Backbone of a robot hand, 500 a year, indoors. Datum: wrist axis at the arm's face; x to the little finger, y to the palm, z to the fingertips, mm.

Wrist disc, top z 29.4: M3 screws at x,y ±9,−9 and ±12,5.5; 2 mm dowel 16,−3.

Finger blocks, 12 wide, 44.5 long, backs 6 behind knuckles at −29.7,−3.5,120.8; −8.8,−3.5,123.7; 12.3,−3.5,120; 32,−1.5,115.6. Splay −3, −1, 2, 5°; roll −3, 0, 3, 11°. M2.5 threads 13 and 30 below knuckles. Motors, 12 across, reach 79 below; the little finger's, 10 across, 74.

Thumb foot, z 34.5: M2.5 threads −7.7,2 and −13,−4.7; dowels −13.4,0.8 and −7,−4.7.

Board, y −13.5: M2 at x,z −17.4,58; 18.4,55.3; −19,98; 21,98.

Cover screws: −18.3,84; 19.5,84; −19,110; 21.5,107. Shell screws: −18.5, 1.4, 19.9 at z 92.5; ±14.5 at 32.3.

Worst loads, backward: 294 N at z 148, from 30 kg in the four fingers; 78 N at z 194, on one finger.

Four finger seats at different angles have to stay true to each other under load, so they are cut in one piece of 7075, milled from plate and anodised. A casting would need the same seats milled anyway.

The plate is 9.5 mm thick over most of its width. The seats are sunk into it from the palm side and leave about 3 mm behind the first three fingers and 2.6 mm behind the middle of the little one, whose seat is tilted, enough for countersunk screws from the back.

Below the plate only the gaps between the motors are free. Two legs, 2.6 mm wide, stand there and clear the nearest motor by about 0.4 mm. What they lack in width they have in depth, 14.5 mm. At their feet the 30 kg give 294 N × 114 mm / 182 mm³ = 184 MPa, and 78 N on one finger gives 69 MPa; the alloy yields at about 460 MPa. Gussets widen them toward the plate. The inner corners between legs and feet have a radius of 1 mm, because a cutter from the front or the back can't leave them sharp. The thumb foot is only 0.4 mm from its leg, and with a square edge it would sit 0.2 mm high on that radius. Its designer is asked for a 0.8 mm bevel on that lower edge: the foot then bears from 1.2 mm off the leg, where the radius has ended.

The feet are 5.1 mm thick and tapped right through for the wrist's M3 screws. The upper edge forms a scalloped rim that follows the knuckles.

CAD program (FreeCAD, mm):

```python
"""Palm frame."""

import math

import FreeCAD as App
import Part
from FreeCAD import Vector

LINK_PIN = 2
PIN_PLAY = 0.04
PRESS = 0.01
RUNS = LINK_PIN + PIN_PLAY
GRIPS = LINK_PIN - PRESS
FINGERS = {  # knuckle, splay, roll
    "index": ((-29.7, -3.5, 120.8), -3, -3),
    "middle": ((-8.8, -3.5, 123.7), -1, 0),
    "ring": ((12.3, -3.5, 120), 2, 3),
    "little": ((32, -1.5, 115.6), 5, 11),
}
HEEL = 3.5
BRACKET_W = 12
BRACKET_BACK = -6
BRACKET_SCREWS = (-13, -30)
PALM_ROW = (-40.2, 42.3, -18.4, 14.5, 3.5, 3.6, -2, 1.2)
VALLEYS, VALLEY_W = (-20.5, 1.5, 23), 6
SCALLOP = [(-44, 119), (-40, 125.5), (-36, 128.6), (-30, 129.3), (-22.5, 127.6), (-9, 131.5), (2.5, 128.2), (11.5, 128.7), (25, 124),
           (35.5, 123.8), (42, 120), (45, 116)]  # (x, z) of the knuckle line, at y = RIM_Y
RIM = 2
RIM_Y = -17
RIM_SLOPE = 14
DRAFT = 1.5
HEEL_SCREWS = [(-14.5, 32.3), (14.5, 32.3)]
PLATE_BACK, PLATE_FRONT, PLATE_BOTTOM, PLATE_SIDES, PLATE_STEP = -12.5, -3, 80, (-33.3, 37.5), (26.6, -10)
LEGS, LEG_W, LEG_FRONT, FOOT_TOP, FOOT_FRONT = (-17.4, 18.4), 2.6, 2, 34.5, 9
LEG_FILLET = 1  # the cutter's radius between leg and foot; the thumb foot needs a 0.8 bevel to clear it
GUSSET_START, GUSSET_FRONT, BOSS_FRONT = 54, -10, -8
BOARD_Y = -13.5
BOARD_SCREWS = [(LEGS[0], 58), (LEGS[1], 55.3), (-19, 98), (21, 98)]  # (x, z)
COVER_SCREWS, COVER_BOSS = [(-18.3, 84), (19.5, 84), (-19, 110), (21.5, 107)], -9.5
SHELL_SCREWS = [(-18.5, 92.5), (1.4, 92.5), (19.9, 92.5)]
SPIGOT_SCREWS, SPIGOT_DOWEL = [(-9, -9), (9, -9), (-12, 5.5), (12, 5.5)], (16, -3)  # (x, y)
ROOT_SCREWS, ROOT_DOWELS = [(-7.7, 2), (-13, -4.7)], [(-13.4, 0.8), (-7, -4.7)]
SPIGOT_TOP = 29.4
X = Vector(1, 0, 0)
Y = Vector(0, 1, 0)
Z = Vector(0, 0, 1)
COARSE = {2: 0.4, 3: 0.5}
KNUCKLES = {name: App.Placement(Vector(*at), App.Rotation(Y, splay) * App.Rotation(Z, roll))
            for name, (at, splay, roll) in FINGERS.items()}


def outline(corners):
    """A polygon; a third number rounds that corner."""
    points = [Vector(c[0], c[1], 0) for c in corners]
    arcs, ends = {}, []
    for i, corner in enumerate(corners):
        p = points[i]
        if len(corner) == 2:
            ends.append((p, p))
            continue
        radius = corner[2]
        a = (points[i - 1] - p).normalize()
        b = (points[(i + 1) % len(points)] - p).normalize()
        half = a.getAngle(b) / 2
        reach = radius / math.tan(half)
        middle = p + (a + b).normalize() * (radius / math.sin(half) - radius)
        ends.append((p + a * reach, p + b * reach))
        arcs[i] = Part.Arc(ends[-1][0], middle, ends[-1][1]).toShape()
    loop = []
    for i in range(len(points)):
        loop.append(Part.LineSegment(ends[i - 1][1], ends[i][0]).toShape())
        if i in arcs:
            loop.append(arcs[i])
    return Part.Face(Part.Wire(loop))


def oblong(u0, u1, v0, v1, radius=0):
    return outline([(*c, radius) if radius else c for c in ((u0, v0), (u1, v0), (u1, v1), (u0, v1))])


def mirrored(half):
    return outline(half + [(-c[0], *c[1:]) for c in half[::-1]])


def prism(face, axis, start, end):
    """Extrudes a face of (x, z) along Y, or of (x, y) along Z."""
    if axis == Y:
        face = face.rotated(Vector(0, 0, 0), X, 90)
    return face.translated(axis * start).extrude(axis * (end - start))


def bore(at, along, d, depth, tap=0, sink=0, flat=False):
    """A hole from its mouth inward. tap: length of thread; sink: diameter of a countersink or lead-in; flat: no drill point."""
    r = d / 2
    core = (d - COARSE[d]) / 2 if tap else r
    mouth = [(sink / 2, 0), (r, sink / 2 - r)] if sink else [(r, 0)]
    thread = [(r, tap), (core, tap)] if tap else []
    tip = 0 if flat else core * math.tan(math.radians(20))
    profile = [(0, 0), *mouth, *thread, (core, depth), (0, depth + tip), (0, 0)]
    face = Part.Face(Part.makePolygon([Vector(u, 0, v) for u, v in profile]))
    solid = face.revolve(Vector(0, 0, 0), Z, 360)
    return solid.transformed(App.Placement(Vector(*at), App.Rotation(Z, along)).toMatrix())


def clamped_spline(points, start, end):
    """A cubic spline through points at parameters 0, 1, 2..., with the full end derivatives start and end."""
    last = len(points) - 1
    ratios, slopes = [0], [start]
    for k in range(1, last):
        ratios.append(1 / (4 - ratios[-1]))
        slopes.append(((points[k + 1] - points[k - 1]) * 3 - slopes[-1]) * ratios[-1])
    slopes.append(end)
    for k in range(last - 1, 0, -1):
        slopes[k] = slopes[k] - slopes[k + 1] * ratios[k]
    after = [p + m * (1 / 3) for p, m in zip(points, slopes)]
    before = [p - m * (1 / 3) for p, m in zip(points, slopes)]
    inner = [after[k] * 2 - before[k + 1] for k in range(1, last)]
    poles = [points[0], after[0], *inner, before[-1], points[-1]]
    curve = Part.BSplineCurve()
    curve.buildFromPolesMultsKnots(poles, [4] + [1] * (last - 1) + [4], [float(k) for k in range(last + 1)], False, 3)
    return curve


def section(z, x0, x1, y0, y1, behind, front, mid, valley, count=12):
    """Two superelliptic halves that meet at the widest line."""
    centre, half, edges = (x0 + x1) / 2, (x1 - x0) / 2, []
    for high, power, dip in ((y0 - mid, behind, valley), (y1 - mid, front, 0)):
        lean, fine = math.tan(math.radians(DRAFT)) * abs(high), []
        for k in range(401):
            angle = math.pi * k / 400
            cos, sin = math.cos(angle), math.sin(angle)
            rise = abs(sin) ** (2 / power) if 0 < k < 400 else 0
            x = centre + (half - lean * rise) * math.copysign(abs(cos) ** (2 / power), cos)
            y = mid + rise * (high + dip * sum(math.exp(-((x - v) / VALLEY_W) ** 2) for v in VALLEYS))
            fine.append(Vector(x, y, z))
        run = [0]
        for a, b in zip(fine, fine[1:]):
            run.append(run[-1] + (b - a).Length)
        points, i = [fine[0]], 0
        for k in range(1, count):
            s = run[-1] * k / count
            while run[i + 1] <= s:
                i += 1
            points.append(fine[i] + (fine[i + 1] - fine[i]) * ((s - run[i]) / (run[i + 1] - run[i])))
        points.append(fine[-1])
        start, end = [Vector(-lean, side * high, 0).normalize() * (run[-1] / count) for side in (1, -1)]
        edges.append(clamped_spline(points, start, end).toShape())
    return Part.Wire(edges)


RIM_WAY = Vector(0, math.cos(math.radians(RIM_SLOPE)), -math.sin(math.radians(RIM_SLOPE)))


def under_scallop(drop):
    """All that lies below the knuckle line, which falls toward the palm."""
    line = [Vector(x, RIM_Y, z - drop) for x, z in SCALLOP]
    top = Part.BSplineCurve()
    top.interpolate(line)
    rest = Part.makePolygon([line[-1], Vector(line[-1].x, RIM_Y, 0), Vector(line[0].x, RIM_Y, 0), line[0]])
    face = Part.Face(Part.Wire([top.toShape()] + rest.Edges))
    return face.translated(RIM_WAY * -40).extrude(RIM_WAY * 80)


def finger_pocket(name):
    """The room in the frame for a proximal segment's base: its outline and floor."""
    (x, y, z), splay, roll = FINGERS[name]
    pocket = oblong(-8.4, 8.4, -9.4, 20, 4.5).rotated(Vector(0, 0, 0), Z, roll)
    return pocket.translated(Vector(x + 0.06 * splay, y, 0)), z - HEEL - 3


SEAT_DEPTH = 2.45  # from a bracket's back to the heads of its screws
FRAME_BORES = [
    *(bore((x, y, SPIGOT_TOP), Z, 3, 7, tap=6.2) for x, y in SPIGOT_SCREWS), bore((*SPIGOT_DOWEL, SPIGOT_TOP), Z, RUNS, 6, sink=2.6),
    *(bore((x, y, SPIGOT_TOP), Z, d, depth, flat=True) for x, y in ROOT_SCREWS for d, depth in ((4.8, 2.7), (2.7, 6))),
    *(bore((x, y, SPIGOT_TOP), Z, GRIPS, 6) for x, y in ROOT_DOWELS),
    *(bore((x, BOARD_Y, z), Y, 2, 4.4, tap=3.7) for x, z in BOARD_SCREWS),
    *(bore((x, PLATE_BACK, z), Y, d, depth, flat=True) for x, z in COVER_SCREWS for d, depth in ((4.8, COVER_BOSS - PLATE_BACK), (2.4, 10))),
    *(bore((x, PLATE_FRONT, z), -Y, 2, 6, tap=4.8) for x, z in SHELL_SCREWS), *(bore((x, PLATE_BACK, z), Y, 2, 4.7, tap=4) for x, z in HEEL_SCREWS)]
SEAT_BORES = [bore(f.multVec(Vector(0, BRACKET_BACK - SEAT_DEPTH - 0.8, z)), f.Rotation.multVec(Y), 2.7, 4.2, sink=7.2)
              for f in KNUCKLES.values() for z in BRACKET_SCREWS]


def frame_blank():
    w, ledge = LEG_W / 2, finger_pocket("little")[1]
    # Plate and scalloped rim, flush with the back of the hand
    part = Part.Face(section(105, *PALM_ROW, 26)).extrude(Z * 35)
    part = part.common(prism(oblong(-50, 50, -30, PLATE_FRONT), Z, 100, 145))
    part = part.cut(under_scallop(RIM))
    side_plate = outline([(0, PLATE_BOTTOM), (PLATE_SIDES[1] - 2.2, PLATE_BOTTOM), (PLATE_SIDES[1], ledge), (0, ledge)])
    part = part.fuse(prism(side_plate, Y, PLATE_STEP[1], PLATE_FRONT)).removeSplitter()
    part = part.fuse(prism(oblong(PLATE_SIDES[0], PLATE_STEP[0], PLATE_BOTTOM, 139), Y, PLATE_BACK, PLATE_FRONT)).removeSplitter()
    part = part.common(under_scallop(0))
    # Two legs between the motors, on their feet
    for side, x in zip((-1, 1), LEGS):
        outer, inner, toe = x + side * w, x - side * w, side * 4.5
        leg = outline([(outer, SPIGOT_TOP), (toe, SPIGOT_TOP), (toe, FOOT_TOP), (inner, FOOT_TOP, LEG_FILLET), (inner, PLATE_BOTTOM), (outer, PLATE_BOTTOM)])
        gusset = mirrored([(3, GUSSET_START, 1.5), (3, 74, 6), (8, PLATE_BOTTOM)]).translated(Vector(x, 0, 0))
        foot = oblong(toe, outer, PLATE_BACK, FOOT_FRONT)
        part = part.fuse(prism(leg, Y, PLATE_BACK, LEG_FRONT)).removeSplitter()
        part = part.fuse(prism(gusset, Y, PLATE_BACK, GUSSET_FRONT)).removeSplitter()
        part = part.fuse(prism(foot, Z, SPIGOT_TOP, FOOT_TOP)).removeSplitter()
    for x, z in BOARD_SCREWS:
        at = Vector(x, BOARD_Y, z)
        boss = Part.makeCylinder(2.4, BOSS_FRONT - BOARD_Y, at, Y).rotated(at, Y, 90)  # its seam lies within the leg
        part = part.fuse(boss).removeSplitter()
    # A seat and a pocket for each finger
    for name, frame in KNUCKLES.items():
        width = BRACKET_W + 0.1
        seat = Part.makeBox(width, 10 - BRACKET_BACK, 48, Vector(-width / 2, BRACKET_BACK, -48))
        part = part.cut(seat.transformed(frame.toMatrix()))
        pocket, floor = finger_pocket(name)
        part = part.cut(prism(pocket, Z, floor, 140))
    return part.removeSplitter()


part = frame_blank()
for hole in FRAME_BORES + SEAT_BORES:
    part = part.cut(hole)

result = part.removeSplitter()
Part.show(result)
```
